A robot's drive rod ends in an eye 112 mm across, which this part must close while a 48 mm sleeve passes through and turns in it. From the eye's face, the 68 H7 bore holds a bearing's outer ring 9 mm down, and a peelable shim, 1 mm thick, lies on that ring. The part presses on the shim and resists about 10 kN outward. Four M6 threads stand on an 86 circle. It carries a 48 × 62 × 7 lip seal against coal dust. Until the pivot pin is fitted, it must also keep the loose sleeve within 0.5 mm of centre. The neighbouring fork begins 17 mm from the eye's face. Yearly need: 500.

All its working surfaces are round, so the part is turned from 6061-T6 bar, drilled and painted.

An 8 mm spigot of 67.95 mm fits the eye's bore and reaches exactly to the 1 mm shim. Peeling the shim then sets the bearings' preload. The spigot is bored to 62 mm for the seal, which leaves a ring 3 mm thick. Under 10 kN that ring carries about 16 MPa.

The seal's pocket is 10 mm deep and goes in from the bearing side, so the seal stops against a 3 mm lip. That lip is bored to 48.5 mm: it leaves 0.25 mm round the sleeve, enough to turn freely and close enough to hold it centred for the pin.

The flange is 102 mm across and 5 mm thick. Even with button heads on top it stays well inside the 17 mm to the fork.

The model, in CadQuery:

```python
"""Tail eye cap."""

import cadquery as cq

ROD_BEARING = (40, 68, 19, 14.5)
SHIM = 1        # laminated, and peeled at assembly to set the preload
EYE_WIDTH = 60
EYE_SHOULDER = 13
EYE_SEAL = (48, 62, 7)
EYE_BOLTS = (4, 86, 45)     # count, bolt circle diameter, start angle
SCREW_HOLE = 6.6            # clearance for M6
EDGE = 0.5

SPIGOT_PLAY = -0.05
EYE_CUP_DEPTH = EYE_WIDTH - EYE_SHOULDER - 2 * ROD_BEARING[2]
EYE_CAP_SPIGOT, EYE_CAP_THICK = EYE_CUP_DEPTH - SHIM, 5

spigot_r = (ROD_BEARING[1] + SPIGOT_PLAY) / 2
flange_r = 102 / 2
seal_r = EYE_SEAL[1] / 2
bore_r = (EYE_SEAL[0] + 0.5) / 2
seal_floor = 2

# Points (r, z) up the outside, then down the bore; the outer corners are chamfered
profile = [
    (spigot_r - EDGE, -EYE_CAP_SPIGOT),
    (spigot_r, -EYE_CAP_SPIGOT + EDGE),
    (spigot_r, 0),
    (flange_r - EDGE, 0),
    (flange_r, EDGE),
    (flange_r, EYE_CAP_THICK - EDGE),
    (flange_r - EDGE, EYE_CAP_THICK),
    (bore_r + EDGE, EYE_CAP_THICK),
    (bore_r, EYE_CAP_THICK - EDGE),
    (bore_r, seal_floor + EDGE),
    (bore_r + EDGE, seal_floor),
    (seal_r, seal_floor),
    (seal_r, -EYE_CAP_SPIGOT + EDGE),
    (seal_r + EDGE, -EYE_CAP_SPIGOT),
]

count, bolt_diameter, start = EYE_BOLTS
result = (
    cq.Workplane("XZ")
    .polyline(profile)
    .close()
    .revolve(360, (0, 0, 0), (0, 1, 0))
    # screws
    .faces(">Z")
    .workplane(origin=(0, 0, 0))
    .polarArray(bolt_diameter / 2, start, 360, count)
    .hole(SCREW_HOLE)
)
```
